Water from hosing and oily dust must stay out of the connector box on a robot's foot, where a flat steel lid is screwed over a window in a machined iron wall. From the window's centre, the lid measures 424 x 112 mm and the window 386 x 74 mm, both with 10 mm corners, and eight M6 screws pass at ±67.5 and ±202.5 mm across and ±46.5 mm up. The lid may stand at most 1.5 mm off the wall when tight, it comes off for service, and 400 robots a year need one seal each.

A seal that is opened again should be loose and flat, not a bead of sealant. NBR sheet stands both oil and water. I choose it 1.5 mm thick, squeezed by a fifth to 1.2 mm, which takes up small waves in the lid.

The sheet follows the lid outside and the window inside, so the whole 19 mm rim seals. Holes of 6.6 mm lie in the middle of that rim and leave about 6 mm of rubber on either side. They also hold the gasket in place while the lid goes on. One cut on a steel-rule die makes outline, window and holes together.

The model, in build123d:

```python
"""Connector plate gasket."""

import math
from build123d import *

X, Y, Z = Vector(1, 0, 0), Vector(0, 1, 0), Vector(0, 0, 1)
ORIGIN = Vector(0, 0, 0)
CLEAR = {3: 3.4, 4: 4.5, 5: 5.5, 6: 6.6, 8: 9, 10: 11, 12: 13.5, 16: 17.5, 24: 28}
GASKET_T = 1.5


def plane(at, out, turn=0):
    return Plane(at, x_dir=(Y if abs(out.X) > 0.9 else X - out * out.X).rotate(Axis(ORIGIN, out), turn), z_dir=out)


def posts(at, out, d, length, mode=Mode.ADD, draft=0):
    tip = d / 2 - length * math.tan(math.radians(draft))
    add([Solid.make_cone(d / 2, tip, length, plane(p, out)) if draft else Solid.make_cylinder(d / 2, length, plane(p, out)) for p in at], mode=mode)


def outline(points, at=Plane.XY):
    """A face through corners (u, v), rounded where a radius follows."""
    corners = []
    for before, corner, after in zip(points[-1:] + points, points, points[1:] + points[:1]):
        here = Vector(corner[:2])
        if len(corner) > 2:
            a, b = ((Vector(p[:2]) - here).normalized() for p in (before, after))
            half, r = math.radians(a.get_angle(b)) / 2, corner[2]
            corners.append([here + a * (r / math.tan(half)), here + (a + b).normalized() * (r / math.sin(half) - r), here + b * (r / math.tan(half))])
        else:
            corners.append([here])
    edges = []
    for corner, following in zip(corners, corners[1:] + corners[:1]):
        edges += [Edge.make_three_point_arc(*corner)] if len(corner) > 1 else []
        edges.append(Edge.make_line(corner[-1], following[0]))
    return at * Face(Wire(edges))


def oblong(u0, u1, v0, v1, radius, at=Plane.XY):
    return outline([(u0, v0, radius), (u1, v0, radius), (u1, v1, radius), (u0, v1, radius)], at)


PANEL_W = 424
PANEL_H = 112
PANEL_RIM = 19
PANEL_PLAN, BOX_WINDOW = ((rim - PANEL_W / 2, PANEL_W / 2 - rim, rim - PANEL_H / 2, PANEL_H / 2 - rim, 10) for rim in (0, PANEL_RIM))
PANEL_SCREWS = [Vector(135 * (k - 1.5), way * (PANEL_H - PANEL_RIM) / 2) for k in range(4) for way in (1, -1)]
outside = oblong(*PANEL_PLAN)
opening = oblong(*BOX_WINDOW)
screws_ = PANEL_SCREWS

with BuildPart() as sheet:
    extrude(outside, GASKET_T, dir=Z)
    extrude(opening, GASKET_T, dir=Z, mode=Mode.SUBTRACT)
    posts(screws_, Z, CLEAR[6], GASKET_T, Mode.SUBTRACT)

result = sheet.part
```
